- Clamps an electrical plug on the housing of a pressure switch.
- Datum: the nut's lower end, height 0.
- Housing: plastic, male thread M27 x 1 between heights 2.5 and 7.7; plain and 27 across below its relief.
- Plug: flange 25.6 across, with its upper face at 9.0. Above it the plug's face, 23.7 across, ends at 10.5. A cable socket seats there, so nothing may stand higher.
- Tightened once with a spanner to 2 N m, which presses on the flange with about 370 N.
- Width limit 38.
- Indoors or out, oil splashes, -10 to 75 °C. It touches no live part.
- 20,000 a year.

Tightening once to 2 N m is easy for a glass-filled nylon, and the mating thread is plastic too, so I mould the nut in PA6-GF30.

Its hexagon is 32 mm across flats, which leaves 2.5 mm of wall outside the M27 thread. The corners are rounded off to 34 mm, within the 38 mm limit.

The top is a lip 1.5 mm thick with a 24 mm hole. It passes the plug's face with 0.15 mm all round, ends flush with it, and overlaps the flange by 0.8 mm. The shear at its root is 370 / (π × 27 × 1.5) = 2.9 MPa, and a 0.5 mm radius eases the corner.

At the bottom a 27.4 mm mouth, 1.5 mm deep, slips over the housing and guides the nut on to its thread.

The flats have 0.5 degrees of draft. The mould parts where the lower chamfer ends, and the thread's core unscrews.

The model, in OpenSCAD:

```openscad
// Ring nut.

$fn = 96;
eps = 0.01;

DRAFT = 0.5;
ROOT_R = 0.5;
SLOPE = tan(30);  // chamfers on hexagons
HOUSING_D = 27;
NUT_AF = 32;
NUT_D = 34;
NUT_H = 10.5;
NUT_FACE_D = 31.5;
LIP_D = 24;
LIP_T = 1.5;
NUT_MOUTH_D = 27.4;
NUT_MOUTH_H = 1.5;

NUT_CHAMFER = (NUT_D - NUT_FACE_D) / 2 * SLOPE;  // the mould parts where the lower chamfer ends

top_d = NUT_D - 2 * (NUT_H - 2 * NUT_CHAMFER) * tan(DRAFT);

// Half section of a round piece, from [diameter, height] points.
module section(points) {
    polygon([for (p = points) [p[0] / 2, p[1]]]);
}

// Hexagon with straight flats up to the parting line and drafted flats above it.
module hexagon() {
    corner_r = NUT_AF / 2 / cos(30);
    top_r = (NUT_AF / 2 - NUT_H * tan(DRAFT)) / cos(30);
    hull() {
        translate([0, 0, -eps])
            cylinder(r = corner_r, h = NUT_CHAMFER + eps, $fn = 6);
        translate([0, 0, NUT_CHAMFER])
            cylinder(r1 = corner_r, r2 = top_r, h = NUT_H, $fn = 6);
    }
}

// Mouth, housing seat with a rounded root, and the opening in the lip.
module bore() {
    seat_z = NUT_H - LIP_T;
    rotate_extrude()
        section(concat(
            [[0, -eps], [NUT_MOUTH_D, -eps], [NUT_MOUTH_D, NUT_MOUTH_H], [HOUSING_D, NUT_MOUTH_H]],
            [for (a = [0 : 7.5 : 90])
                [HOUSING_D - 2 * ROOT_R * (1 - cos(a)), seat_z - ROOT_R * (1 - sin(a))]],
            [[LIP_D, seat_z], [LIP_D, NUT_H + eps], [0, NUT_H + eps]]
        ));
}

difference() {
    intersection() {
        hexagon();
        rotate_extrude()
            section([[0, 0], [NUT_FACE_D, 0], [NUT_D, NUT_CHAMFER],
                     [top_d, NUT_H - NUT_CHAMFER], [NUT_FACE_D, NUT_H], [0, NUT_H]]);
    }
    bore();
}
```
